At a drone's tail, each of two rear-looking cameras needs a small housing that closes the hole in the body round it and shields its lens, which makes 100,000 a year. Take z rearward along the camera's axis from a plane 0.4 mm behind the body's skin (only 0.1 mm from 5.5 mm above the axis, where the skin steps out): the hole in the body is 12.6 mm wide and 12 mm high, a metal bracket offers a flat bonding face at z = −2.1, which reaches 5.7 mm above the axis (only 0.6 mm where it lies over 4.6 mm from the axis toward the other camera) but only 4.6 mm below it, and the camera has a 6.5 mm square base from z = −4.2 to −1.7 and a barrel 5.6 mm across that ends at z = 2.8. The camera is held by the bracket and must not be touched; the housing sees only handling and dry outdoor weather.

The pod has to cover a hole, guard a lens and stay off the camera. It is moulded in PC-ABS, tough enough for knocks in a bag.

A neck of 12.1 × 11.4 mm passes through the body with play and is bonded to the bracket by its top, its outer side and the lower half of the side toward the other camera (the rest, with the whole lower wall, meets no metal), so the body's tolerances don't pull on it as long as that play lasts. Above and below it is 0.3 mm. A neck 11.8 mm high would have only 0.1 mm there, which a pod glued 0.1 mm off uses up. The hollow is 9.2 mm high to match, which leaves the top wall 1.1 mm thick and keeps it on the metal. Outside, a flange of 16 × 15 mm overlaps the hole by at least 1.5 mm on each side.

The pod ends at z = 3.4, which leaves the lens 0.6 mm below its face and safe when the drone is set down on its tail. The opening is 6.2 mm, 0.3 mm clear of the barrel all round. One of 5.8 mm, 0.1 mm clear, would be too small: nothing on the flat bracket centres the pod, and one glued 0.1 mm off would touch the camera. A jig therefore centres the pod within 0.1 mm while the glue sets, which leaves 0.2 mm. Behind the opening the pod is hollow, 9.9 × 9.2 mm, so the camera's base stays free.

The sides taper at 15°. Five shallow grooves and two narrow slots form a grille on the face. The mould parts behind the flange, with no slides.

CAD program (FreeCAD, mm):

```python
"""Tail pod. A ribbed cover that stands clear round a backward vision camera; z points rearward."""

import math

import FreeCAD as App
import Part
from FreeCAD import Vector

DRAFT = 1
TAIL_POD_L = 3.4
TAIL_POD_SIZE, GRILLE_PITCH, TAIL_NOTCH, TAIL_NECK = (16, 15), 2.1, (12.6, 12), 2.1
VISION_D = 5.6


def rounded_rectangle(length, width, radius, z):
    x, y = length / 2, width / 2
    cx, cy = x - radius, y - radius
    up = Vector(0, 0, 1)
    return Part.Wire([
        Part.makeLine(Vector(x, -cy, z), Vector(x, cy, z)),
        Part.makeCircle(radius, Vector(cx, cy, z), up, 0, 90),
        Part.makeLine(Vector(cx, y, z), Vector(-cx, y, z)),
        Part.makeCircle(radius, Vector(-cx, cy, z), up, 90, 180),
        Part.makeLine(Vector(-x, cy, z), Vector(-x, -cy, z)),
        Part.makeCircle(radius, Vector(-cx, -cy, z), up, 180, 270),
        Part.makeLine(Vector(-cx, -y, z), Vector(cx, -y, z)),
        Part.makeCircle(radius, Vector(cx, -cy, z), up, 270, 360),
    ])


def tapered_block(length, width, radius, z, height, taper):
    inset = height * math.tan(math.radians(taper))
    bottom = rounded_rectangle(length, width, radius, z)
    top = rounded_rectangle(length - 2 * inset, width - 2 * inset, radius - inset, z + height)
    return Part.makeLoft([bottom, top], True, True)


w, h = TAIL_NOTCH[0] - 0.5, TAIL_NOTCH[1] - 0.6  # the neck, with play in the body's hole
pod = tapered_block(*TAIL_POD_SIZE, 4, 0, TAIL_POD_L, 15)
neck = Part.Face(rounded_rectangle(w, h, 1.5, 0)).extrude(Vector(0, 0, -TAIL_NECK))
pod = pod.fuse(neck).removeSplitter()
pod = pod.cut(tapered_block(w - 2.2, h - 2.2, 0.6, -TAIL_NECK - 1, TAIL_NECK + TAIL_POD_L - 0.8, DRAFT))

for i in range(-2, 3):
    corner = Vector(i * GRILLE_PITCH - 0.5, -TAIL_POD_SIZE[0] / 2, TAIL_POD_L - 0.6)
    pod = pod.cut(Part.makeBox(1, TAIL_POD_SIZE[0], 1.2, corner))
for x in (-2 * GRILLE_PITCH, 2 * GRILLE_PITCH):
    pod = pod.cut(Part.makeBox(0.7, 8, 5, Vector(x - 0.35, -4, TAIL_POD_L - 2.5)))

# stays off the barrel; a jig centres the pod while its glue sets
hole = Part.makeCylinder(VISION_D / 2 + 0.3, TAIL_NECK + TAIL_POD_L + 2, Vector(0, 0, -TAIL_NECK - 1))
pod = pod.cut(hole).removeSplitter()

result = pod
Part.show(result)
```
